Between a robot's elbow joint and its forearm the load path and the wires turn a right angle, and this part takes them round. Its datum is the point where the joint's axis (Z) meets the forearm's axis (X): the joint attaches at a seam centred on Z = −66.2 mm and the forearm at one centred on X = 72.5 mm, both between 117 mm bodies under 13 mm wide rubber bands, with toothed lips (24 pitches, 30° flanks, radii 39.5 to 46.5 mm, on the joint's own lip from 40.5 mm) held by V-clamps with 20° flanks that close with 29 kN. On each seam a wide tooth belongs on the −Y side and a wide gap on the +Y side, both 3.75° towards −X at the joint and towards −Z at the forearm; the elbow's brake slips at 185 Nm, the surroundings are splashed and dusty, and 1,000 are built a year.

A hollow right-angle bend with a lip at each end can't be turned, and milling it would leave most of a billet as chips. At 1,000 a year a gravity die pays, so it is cast in A356, then turned and toothed at both ends and painted.

The bend follows a 59.7 mm centre radius at the full 117 mm, so it runs flush with its neighbours. Its 4 mm wall is a casting wall: on a straight tube 185 Nm would put only 185,000 / 38,800 = 5 MPa. So tight a bend flattens under load, and the pipe-bend factor of 0.9 / (4 × 59.7 / 56.5²)^⅔ = 5 makes that some 25 MPa, still little for A356.

The ends work harder. Each has a 5 mm end wall, backed inside by a cone that leads the clamp's pull into the barrel. The lip's neck is 7 mm thick, from radius 36.5 to 43.5 mm, because cast metal deserves more section there.

That leaves 73 mm mouths in front of a 109 mm wide room. No steel core would draw through them, so the inside needs a sand core. Wires pass freely.

The model, in build123d:

```python
"""Elbow counterpart."""

import math
from functools import cache
from build123d import *

BEND_RADIUS = 59.7  # centre line of the elbow counterpart
BEND_FACE = 66  # elbow axis to the counterpart's forearm face
LEAD_IN, EDGE_BREAK = 0.5, 0.3
NIP = 0.03
BAND_SEAT = 1.3
LIP_TIP, LIP_NECK, LIP_BORE = 12, 15, 19  # toothed lip of a clamped seam
LIP_THICK, LIP_FLANK, FLANK = 2.8, 20, 30  # at its tip; angle of its back, which the clamp wedges; angle of its teeth
LIP_ROOT, LIP_THROAT = 1.5, 1  # fillets at both ends of its neck
CAST_BORE = 22
CAST_STEP = 2.5
TOOTH_TIP, INDEX_DEPTH, INDEX_WIDTH = 0.8, 1.2, 12  # about the seam's middle plane
COLLAR_BORE, COLLAR_LENGTH, COLLAR_DEPTH, COLLAR_STOP = 4, 9, 8, 5.5  # socket of a screwed seam
CAP_WALL = 2.2
BEARING_WIDTH = 7
SEAL_WIDTH = 4
PLATE = 5
PRELOAD_SPRING = 1
STANDOFF, BOARD, POST, SPREADER = 15, 1.6, 25, 1.5  # sizes inside the joint, which don't shape this part
RING_HEIGHT, READER, READ_GAP = 4, (5, 5, 1.1), 0.4  # encoders
RING_HUB = 4.5
TUBE_STEP = 0.5
TUBE_DISC = 0.8
COLLAR_TOP = 2.5
WASHER = 0.5
STAR = 1.5
PRESSURE_WASHER = 1


class Size:
    """One joint size, in the joint's own axes: its Z points away from this part, and its X is its port's axis."""

    def __init__(s, **sizes):
        vars(s).update(sizes)
        s.seam = -s.out - s.band / 2  # middle of the output seam
        s.gear_top = s.gear_face + s.gear_length
        s.floor = s.gear_top + s.bulkhead
        s.well_floor = s.floor - s.well
        s.stack_foot = s.well_floor + 1 + s.winding
        s.plate_top = s.can_top + PLATE
        s.rear_bearing = s.plate_top + NIP - BEARING_WIDTH
        s.spring_foot = s.floor - BEARING_WIDTH - PRELOAD_SPRING
        s.seal_foot = s.spring_foot - SEAL_WIDTH
        s.clutch_top = s.plate_top + COLLAR_TOP + 2 * WASHER + STAR + PRESSURE_WASHER + s.disc["fitted"]
        s.board = s.plate_top + STANDOFF
        s.motor_ring = s.board - READER[2] - READ_GAP - RING_HEIGHT
        s.shaft_top = s.motor_ring + RING_HEIGHT
        s.ring_seat_r, s.journal_r = s.shaft_r - 0.5, s.tube[0] - TUBE_STEP
        s.output_ring = s.board + BOARD + READER[2] + READ_GAP
        s.spreader = s.can_top + POST
        s.flange_face = s.seam + 2.5 if s.teeth else -s.out - s.band + COLLAR_LENGTH - COLLAR_DEPTH
        s.tube_foot, s.tube_top = s.flange_face - TUBE_DISC, s.output_ring + RING_HEIGHT + RING_HUB
        s.plate_screw_r, s.plate_r, s.board_r = s.stator_r + 4, s.stator_r + 7, s.post_r + 4
        s.hub_r, s.brim_ring_r, s.reader_r = s.bearing_r + 3, s.gear_screw_r - 4.75, s.ring_r - READER[0] / 2
        s.post_turns = [(k + 0.5) * 360 / len(s.posts) for k in range(len(s.posts))]
        s.seats = [s.spreader + SPREADER + length + CAP_WALL for length in s.posts]
        s.tie_y, s.tie_z = -s.ring_r - 4.5, s.board + BOARD + s.tie_height


ELBOW = Size(
    name="Elbow", r=58.5, out=62, port=62, band=13, blend=20, rim=(61, 15), crown=(71, 68.5), edge=17, post_r=49,
    wall=3.5, teeth=24, posts=(13, 13, 13, 13), clamp_screw=8, clamp_seat=11,
    frame=25, gear_r=55, gear_length=37, gear_face=-56, spline_r=42.5, spline_width=14, pitch_r=31.5, race_r=44, brim=3.5,
    gear_screw=(4, 30), gear_screw_r=51, gear_screw_turn=0, output_screw=(4, 16), output_screw_r=36.5, output_screws=16,
    bulkhead=7, stator_r=38, rotor_r=27, stack=22, coils=18, winding=3.5, well=2, can_top=19,  # 15 kPa in the air gap at the rated torque
    bearing="6805", shaft_r=12.5, bearing_r=18.5, cam_r=11, bore_r=8.5, seal_r=(14, 16), clip=1.2, tube=(8, 6.5), tube_bearing=("6702", 10.5),
    pin_r=26, ring_r=17, lead_y=12, tie_height=22, pad=(-34, 18, 30), board_turns=(58, 148, 238, 335), face_ring=65, flex_r=17, zero_turn=0,
    sockets=dict(J1=(30, 2), J2=(32, -9), J3=(4, -37), J4=(15, -34), J5=(17.5, 23), J6=(6, 33)), power_plugs=dict(J1="XT30", J3="Nano-Fit2"),
    disc=dict(thick=0.5, free=1.2, fitted=0.7),  # 180 N: the joint slips at about 185 Nm; its gear bears repeated peaks of 204
    leads=dict(shaft=(21, 30), port=(35, 25), motor=60),  # free lengths
    rated=125, peak=150, speed=180, phase_wire=("AWG16", 9.3), motor_plug=("MR30", -90, "WVU"),
    grams=dict(stator=350, rotor=285, flexspline=140, circular=250, cam=200, outer=420, inner=430))
WRIST = Size(
    name="Wrist", r=46.5, out=58, port=51.85, band=10, blend=14, rim=(49, 11), crown=(56, 54.5), edge=12, post_r=37,
    wall=3.5, teeth=0, posts=(10, 10, 10),
    frame=17, gear_r=40, gear_length=32.5, gear_face=-56, spline_r=30, spline_width=12, pitch_r=21.6, race_r=30.5, brim=3,
    gear_screw=(3, 25), gear_screw_r=37, gear_screw_turn=15, output_screw=(3, 16), output_screw_r=26.5, output_screws=12,
    bulkhead=6, stator_r=27, rotor_r=16.5, stack=14, coils=12, winding=3.5, well=0, can_top=7,
    bearing="6804", shaft_r=10, bearing_r=16, cam_r=9, bore_r=6.5, seal_r=(12, 14), clip=1.2, tube=(5.5, 4), tube_bearing=("6700", 7.5),
    pin_r=22, ring_r=14, lead_y=9, tie_height=19, pad=(-24.5, 15, 22), board_turns=(45, 142, 250, 330), face_ring=45, flex_r=13, zero_turn=70,
    sockets=dict(J1=(21.5, 2), J2=(22.5, -7), J3=(3, -30), J4=(12, -26), J5=(19.5, 13), J6=(6, 26)), power_plugs=dict(J1="Nano-Fit2", J3="Nano-Fit2"),
    disc=dict(thick=0.35, free=0.95, fitted=0.55),  # 73 N: the joint slips at about 62 Nm; its gear bears repeated peaks of 70
    leads=dict(shaft=(18, 23), port=(25, 21), motor=65),  # free lengths
    rated=44, peak=54, speed=180, phase_wire=("AWG22", 3.3), motor_plug=("Nano-Fit3", 180, "UVW"),
    grams=dict(stator=170, rotor=46, flexspline=60, circular=105, cam=70, outer=200, inner=135))


def tan(angle):
    return math.tan(math.radians(angle))


def contour(points):
    """Lines and arcs (start, end, centre) round corners (u, v), (u, v, radius) or (u, v, -chamfer)."""
    corners = []
    for before, here, after in zip(points[-1:] + points[:-1], points, points[1:] + points[:1]):
        p, size = complex(*here[:2]), here[2] if len(here) > 2 else 0
        a, b = ((q := complex(*other[:2]) - p) / abs(q) for other in (before, after))
        half = math.acos(max(-1, min(1, (a * b.conjugate()).real))) / 2
        back = size / math.tan(half) if size > 0 else -size
        corners.append((p + a * back, p + b * back, p + (a + b) / abs(a + b) * size / math.sin(half) if size > 0 else None))
    runs = [run for corner, following in zip(corners, corners[1:] + corners[:1]) for run in (corner, (corner[1], following[0], None))]
    return [tuple(None if q is None else (q.real, q.imag) for q in run) for run in runs if abs(run[0] - run[1]) > 1e-6]


def profile(points, plane=Plane.XZ):
    """The sketch inside a contour; on XZ it is the half section of a turned piece."""
    with BuildSketch(plane) as sketch:
        with BuildLine():
            for start, end, centre in contour(points):
                if centre:
                    middle = (Vector(start) + Vector(end)) / 2 - Vector(centre)
                    ThreePointArc(start, Vector(centre) + middle.normalized() * math.dist(start, centre), end)
                else:
                    Line(start, end)
        make_face()
    return sketch.sketch


def turned(points):
    with BuildPart() as piece:
        revolve(profile(points), Axis.Z)
    return piece.part


def disc(r, plane):
    with BuildSketch(plane) as sketch:
        Circle(r)
    return sketch.sketch


UPRIGHT = (Align.CENTER, Align.CENTER, Align.MIN)
PORT = Plane((0, 0, 0), x_dir=(0, 0, 1), z_dir=(1, 0, 0))  # Z runs out through a housing's port
FLIP = Rot(180, 0, 0)


def lip(s, seam, way):
    """Corners of a toothed lip, from its neck round to its bore; it faces up (way 1) or down (-1)."""
    root = LIP_THICK + (LIP_NECK - LIP_TIP) * tan(LIP_FLANK)
    steps = [(LIP_NECK, -s.band / 2, LIP_ROOT), (LIP_NECK, -root, LIP_THROAT), (LIP_TIP, -LIP_THICK), (LIP_TIP, TOOTH_TIP), (LIP_BORE, TOOTH_TIP)]
    return [(s.r - inward, seam + way * z, *blend) for inward, z, *blend in steps]


def cast_lip(s, seam, way):
    return [*lip(s, seam, way), *((s.r - inward, seam - way * CAST_STEP) for inward in (LIP_BORE, CAST_BORE))]


def tooth_root(s, r):
    """Depth of a tooth gap at radius r: the roots meet on the axis, so that two like lips mesh."""
    return r * tan(90 / s.teeth) * tan(FLANK)


def gap_turns(s):
    """One gap is left out: the wide tooth clocks the seam."""
    return [(k + 0.25) * 360 / s.teeth for k in range(s.teeth) if k != s.teeth // 4]


def index_turn(s):
    return -90 - 90 / s.teeth


@cache
def tooth_gaps(s):
    """What is cut from a lip to leave its face teeth, about the seam's middle plane."""
    inner, outer, high = s.r - LIP_BORE - 1, s.r - LIP_TIP + 0.5, 2.8
    low = -tooth_root(s, inner)
    with BuildPart() as gap:
        vee = profile([(0, low), (high / tan(FLANK), low + high), (-high / tan(FLANK), low + high)], Plane.YZ.offset(inner))
        extrude(vee, outer - inner, dir=Vector(1, 0, -tooth_root(s, 1)).normalized())
    with BuildPart() as gaps:
        with Locations([Rot(0, 0, turn) for turn in gap_turns(s)]):
            add(gap.part)
        with Locations(Rot(0, 0, index_turn(s)) * Pos((inner + outer) / 2, 0, -INDEX_DEPTH)):
            Box(outer - inner + 1, INDEX_WIDTH, 3, align=UPRIGHT)
    return gaps.part


def collar(face, way):
    """Corners of the socket of a screwed seam, from its root round to its stop."""
    r, stop = WRIST.r, COLLAR_LENGTH - COLLAR_DEPTH
    return [(r - BAND_SEAT, face), (r - BAND_SEAT, face + way * COLLAR_LENGTH, -0.3), (r - COLLAR_BORE, face + way * COLLAR_LENGTH, -LEAD_IN),
            (r - COLLAR_BORE, face + way * stop), (r - COLLAR_STOP, face + way * stop)]


def gusset(s, deep):
    """The cone from an end wall, whose inside lies at z = 0, out to the barrel."""
    start = s.r - CAST_BORE + 1
    return turned([(start, 0), (s.r, -deep), (s.r, 1), (start, 1)])


def port_section(s, port):
    """Half section of what stands on the port's face: a toothed lip or a collar."""
    outline = [(s.r - LIP_NECK + LIP_ROOT, port), *cast_lip(s, port + s.band / 2, 1)] if s.teeth else collar(port, 1)
    return [*outline, (outline[-1][0], port)]


def broken_edge(s):
    """What is cut from the outer edge of a casting's end face, which looks up from z = 0."""
    return turned([(s.r - 2 * EDGE_BREAK, EDGE_BREAK), (s.r + EDGE_BREAK, -2 * EDGE_BREAK), (s.r + EDGE_BREAK, EDGE_BREAK)])


def bend(r, stock=0.0):
    """The elbow counterpart's quarter turn, from -Z round to +X."""
    with BuildPart() as body:
        start = disc(r, Plane.XY.offset(-BEND_RADIUS))
        revolve(start, Axis((BEND_RADIUS, 0, -BEND_RADIUS), (0, 1, 0)), 90)
        extrude(disc(r, Plane((BEND_RADIUS, 0, 0), x_dir=(0, 0, -1), z_dir=(1, 0, 0))), BEND_FACE - BEND_RADIUS + stock)
        if stock:
            extrude(start, -stock)
    return body.part


BEND_ENDS = [FLIP * Pos(0, 0, BEND_RADIUS), PORT.offset(BEND_FACE).location]  # its two faces, Z outward
BEND_WALL, BEND_END_WALL, BEND_GUSSET = 4, 5, 5


def bend_room():
    with BuildPart() as room:
        add(bend(ELBOW.r - BEND_WALL))
        for end in BEND_ENDS:
            split(bisect_by=Plane(end).offset(-BEND_END_WALL), keep=Keep.BOTTOM)
            add(end * Pos(0, 0, -BEND_END_WALL) * gusset(ELBOW, BEND_GUSSET), mode=Mode.SUBTRACT)
    return room.part


s = ELBOW
with BuildPart() as counterpart:
    add(bend(s.r))
    add(bend_room(), mode=Mode.SUBTRACT)
    for end in BEND_ENDS:
        extrude(disc(s.r - CAST_BORE, Plane(end)), -BEND_END_WALL - 1, mode=Mode.SUBTRACT)
        add(end * broken_edge(s), mode=Mode.SUBTRACT)
        add(end * turned(port_section(s, 0)))
        add(end * Pos(0, 0, s.band / 2) * tooth_gaps(s), mode=Mode.SUBTRACT)

result = counterpart.part
```
